A sliding window is balanced by a steel weight on a cable, beside the cabinet's stainless wall. The guide keeps the weight in its path and catches it if the cable breaks.

Heights are from the weight's underside at its lowest.

- Weight: 50 mm (out from the wall) x 70 x 289 mm high, 8 kg, centred 27 mm from the wall. It travels 578 mm up.
- It is put in from the side, before the pulley above is fitted.
- A side panel stands 70 mm from the wall; a socket box begins 69 mm below the datum.
- On one side of the cabinet, two flat sensors look at the weight's rear face, at 643 and 867 mm. Each has a 12.3 mm nose, needs 8 mm of height setting, and senses within 6 mm. An M4 stud, pressed into the guide 20 mm below the nose's middle setting, holds it through an upright slot in its body.
- 800 a year.

A channel with two 16 mm feet, welded to the wall, encloses the weight on three sides, and the wall is the fourth. Inside it measures 54 x 74 mm, so the weight has 2 mm of play on every side. It stands 55.5 mm out, clear of the panel.

The full channel ends at 664 mm. Above that the weight can be brought in from the side and lowered. Only one leg goes on, to 889 mm, to carry the upper sensor; on the side with the sensors it is the rear one. Two upright slots, 20.3 mm long, let the 12.3 mm noses shift by 8 mm; the weight passes 2 mm from them.

The floor is bent in from the outer face and welded to the wall, 17.5 mm below the weight's lowest place. From the top the weight would fall 595 mm: 8 x 9.81 x 0.595 = 47 J. That catch must be proved by a drop test.

1.5 mm 304, laser cut and bent, welds to the stainless wall.

The part in build123d (millimetres):

```python
"""Weight guide. Its floor, welded to the wall, catches the weight if a cable lets go.

x is from the cabinet's middle, y from the weight's middle toward the rear, and z from the cabinet's underside:
the weight's underside at its lowest, the brief's datum, is at z = 536.
"""

from itertools import pairwise
from math import cos, radians, sin, tan
from build123d import *

RIGHT, REAR, UP = Vector(1, 0, 0), Vector(0, 1, 0), Vector(0, 0, 1)
LEFT = -RIGHT
CUT = Mode.SUBTRACT
WIDTH = 1379
INSIDE = 1232
T, SKIN = 1.5, 1.2  # 16 gauge stainless, 18 gauge coated steel; bends have one thickness of radius
WALL = INSIDE / 2
EDGE = WIDTH / 2 - SKIN
OUTER = WALL + T
SHUT_S = 63
SASH_S = 279
CABLE_X = 644.5
WEIGHT, WEIGHT_TOP, GUIDE_Z, GUIDE_PLAY = (50, 70, 289), 1187, (520, 1200, 1425), 2
SENSOR_Z = (WEIGHT_TOP + SASH_S - SHUT_S, WEIGHT_TOP - 8)  # half covered when shut; covered up to the working height
SENSOR_D, SENSOR_STUD, SENSOR_SHIFT = 12.3, 20, 8  # slots let each be set on test


def at(x, y, z, way=UP, along=None):
    """A place whose z points the given way."""
    return Location(Plane((x, y, z), x_dir=along, z_dir=way))


GUIDE_X, GUIDE_HALF = CABLE_X + WEIGHT[0] / 2 + GUIDE_PLAY, WEIGHT[1] / 2 + GUIDE_PLAY
SENSORS = [Pos(CABLE_X, GUIDE_HALF + T, z) * at(0, 0, 0, REAR, RIGHT) for z in SENSOR_Z]
SENSOR_STUDS = [p * Pos(0, SENSOR_STUD, -T) for p in SENSORS]


def block(x, y, z, mode=Mode.ADD):
    """A block between two limits on each axis."""
    with Locations((min(x), min(y), min(z))):
        Box(*(max(span) - min(span) for span in (x, y, z)), align=Align.MIN, mode=mode)


def holes(places, d, depth=5, frame=Pos()):
    with Locations([frame * place for place in places]):
        Hole(d / 2, depth)


def band(points, t, radii=None):
    """The section of a bent sheet: the points follow one face, with the metal on their left; radii are inside."""
    near = [Vector(p) for p in points]
    lefts = [UP.cross(b - a).normalized() for a, b in pairwise(near)]
    far = [p + (u + v) * (t / (1 + u.dot(v))) for p, u, v in zip(near, lefts[:1] + lefts, lefts + lefts[-1:])]
    bends = list(zip(radii or [t] * len(near), (u.cross(v).Z > 0 for u, v in pairwise(lefts))))
    with BuildSketch() as section:
        with BuildLine():
            FilletPolyline(near, radius=[r + t * left for r, left in bends])
            FilletPolyline(far, radius=[r + t * (not left) for r, left in bends])
            Line(near[0], far[0])
            Line(near[-1], far[-1])
        make_face()
    return section.sketch


def flange(a, b, up, height, t=T, angle=90, radius=None):
    """A flange bent toward up from the edge a to b of a sheet's underside; seen from up, the sheet lies to its left."""
    edge, turn = Vector(b) - Vector(a), radians(angle)
    out, corner = edge.cross(up).normalized(), (t + (radius or t)) * tan(turn / 2)
    with BuildPart() as bent:
        with BuildSketch(Plane(b, x_dir=out, z_dir=-edge)):
            add(band([(-1, 0), (corner, 0), (corner + height * cos(turn), height * sin(turn))], t, [radius or t]))
        extrude(amount=edge.length)
    return bent.part


y = GUIDE_HALF
with BuildPart() as guide:
    with BuildSketch(Plane.XY.offset(GUIDE_Z[0])):
        add(band([(OUTER, y + 16), (OUTER, y), (GUIDE_X, y), (GUIDE_X, -y), (OUTER, -y), (OUTER, -y - 16)], T))
    extrude(amount=GUIDE_Z[2] - GUIDE_Z[0])
    block((GUIDE_X - 4, EDGE), (0, 2 * y), GUIDE_Z[1:], CUT)  # one leg goes on up to the upper sensor
    block((WALL, EDGE), (-2 * y, 0), GUIDE_Z[1:], CUT)
    add(flange((GUIDE_X + T, y - 4, GUIDE_Z[0]), (GUIDE_X + T, 4 - y, GUIDE_Z[0]), LEFT, GUIDE_X + T - OUTER))
    with BuildSketch(*[Plane(place) for place in SENSORS]):
        SlotOverall(SENSOR_D + SENSOR_SHIFT, SENSOR_D + 0.2, rotation=90)
    extrude(amount=-T, mode=CUT)
    holes(SENSOR_STUDS, 4)

result = guide.part
```
